In a 120 to 1 strain wave reducer, this fixed internal gear meshes with a steel flexible gear of 240 teeth, module 0.2625, which an oval cam pushes out by 0.18 to 0.27 mm at two opposite places; its straight flanks stand at 9° below a face arc of 0.25 mm radius. From the face that seats on the bearing's inner ring, the flexible teeth reach from −0.5 to 9.5 mm, and the inner ring offers a 67 mm H5 bore with a 1 mm O-ring at its mouth, sixteen M4 threads on a 77 mm circle and, midway between them at every 90°, four M3 threads for cap screws whose heads must not stand proud. A motor adapter centres on 85 mm h6 and bolts through to the M4 threads; peak torque is 167 N m, life 6,000 hours with a film of grease, and 3,000 are needed a year.

With this gear fixed, 240 / (N − 240) = 120 gives 242 teeth. They have the same form as the mating teeth.

At peak, the teeth share 167 / 0.0315 = 5.3 kN. Wear over 6,000 hours with little grease matters more than bulk strength, so the ring is tempered ductile iron, whose graphite helps steel and iron run in together. It is sand cast, turned and drilled.

The teeth run straight through the ring and its spigot, 13 mm in all, so a broach can pass and cut all 242. Spigot, seat and 85 mm register are then ground true to the teeth.

The spigot is 67 mm across and 3 mm long, with about 1.5 mm of wall outside the tooth roots. The body is 10 mm thick. The bolt holes leave about 4.2 mm to the roots. Counterbores of 6 mm, 3.3 mm deep, sink the 3 mm heads of the M3 screws.

The model, in build123d:

```python
"""Circular spline."""

import math
from build123d import *

SPLINE_PCD, SPLINE_HOLES = 77, 16
M4_CLEAR = 4.5
M3_CLEAR = 3.4
EDGE = 0.3  # edge break
FLEX_TEETH, SPLINE_TEETH = 240, 242
PITCH_D = 63  # of the flexspline
MODULE = PITCH_D / FLEX_TEETH
FLANK_ANGLE, FLANK_L, FACE_R, FACE_SWEEP = 9, 0.09, 0.25, 40
BLANK_OVER = 0.22  # the blanks stand so far over the pitch line; the tips are cut with the flanks
SPLINE_BLANK_BORE = MODULE * SPLINE_TEETH - 2 * BLANK_OVER
INNER_BORE = 67  # H5/h5 on the circular spline's spigot, 0 to 0.026 of play
SPLINE_D = 85
SPLINE_W = 10
SPIGOT_H = 3
SPLINE_SCREWS, SPLINE_CBORE_D = 4, 6
SPLINE_CBORE_DEPTH = 3.3
SPLINE_HOLE_ANGLE = 180 / SPLINE_HOLES  # each screw stands midway between two bolt holes
SPLINE_ANGLE = 8
CAM_ANGLE = 48


def polar(radius, degrees):
    return radius * math.cos(math.radians(degrees)), radius * math.sin(math.radians(degrees))


def section(*corners):
    """A ring's half section from (radius, height) corners; a third number chamfers that corner, a negative one rounds it."""
    with BuildSketch(Plane.XZ) as half:
        Polygon(*[corner[:2] for corner in corners], align=None)
        for radius, height, size in (corner for corner in corners if len(corner) == 3):
            (chamfer if size > 0 else fillet)(half.vertices().sort_by_distance((radius, height))[0], abs(size))
    return half.sketch


def toothed_disc(teeth, way, start=0):
    """A disc bounded by so many teeth, which point outward (1) or inward (-1); the first stands at the start angle."""
    pitch_point, rise = Vector(polar(MODULE * teeth / 2, -90 / teeth)), Vector(polar(1, 90 - way * (90 - FLANK_ANGLE)))
    with BuildLine() as tooth:
        flank = Line(pitch_point - rise * FLANK_L, pitch_point)
        face = JernArc(pitch_point, rise, FACE_R, way * FACE_SWEEP)
        mirror([flank, face], Plane.XZ)
        crest, foot = face @ 1, flank @ 0
        TangentArc(crest, (crest.X, -crest.Y), tangent=face % 1)
        TangentArc((foot.X, -foot.Y), foot.rotate(Axis.Z, 360 / teeth), tangent=(-rise.X, rise.Y))
    with BuildSketch() as disc:
        make_face([edge.rotate(Axis.Z, start + 360 * k / teeth) for k in range(teeth) for edge in tooth.edges()])
    return disc.sketch


def spline_bore():
    """The toothed bore of the circular spline, with a gap at each end of the long axis."""
    return toothed_disc(SPLINE_TEETH, -1, CAM_ANGLE - SPLINE_ANGLE + 180 / SPLINE_TEETH)


spigot, bore = INNER_BORE / 2, SPLINE_BLANK_BORE / 2
with BuildPart() as spline:
    revolve(section((bore, -SPIGOT_H, EDGE), (spigot, -SPIGOT_H, EDGE), (spigot, 0), (SPLINE_D / 2, 0, EDGE), (SPLINE_D / 2, SPLINE_W, EDGE), (bore, SPLINE_W)), Axis.Z)
    with Locations((0, 0, SPLINE_W)):
        with PolarLocations(SPLINE_PCD / 2, SPLINE_HOLES, SPLINE_HOLE_ANGLE):
            Hole(M4_CLEAR / 2)
        with PolarLocations(SPLINE_PCD / 2, SPLINE_SCREWS):
            CounterBoreHole(M3_CLEAR / 2, SPLINE_CBORE_D / 2, SPLINE_CBORE_DEPTH)
    with BuildSketch(Plane.XY.offset(-SPIGOT_H)):
        add(spline_bore())
    extrude(amount=SPIGOT_H + SPLINE_W, mode=Mode.SUBTRACT)

result = spline.part
```
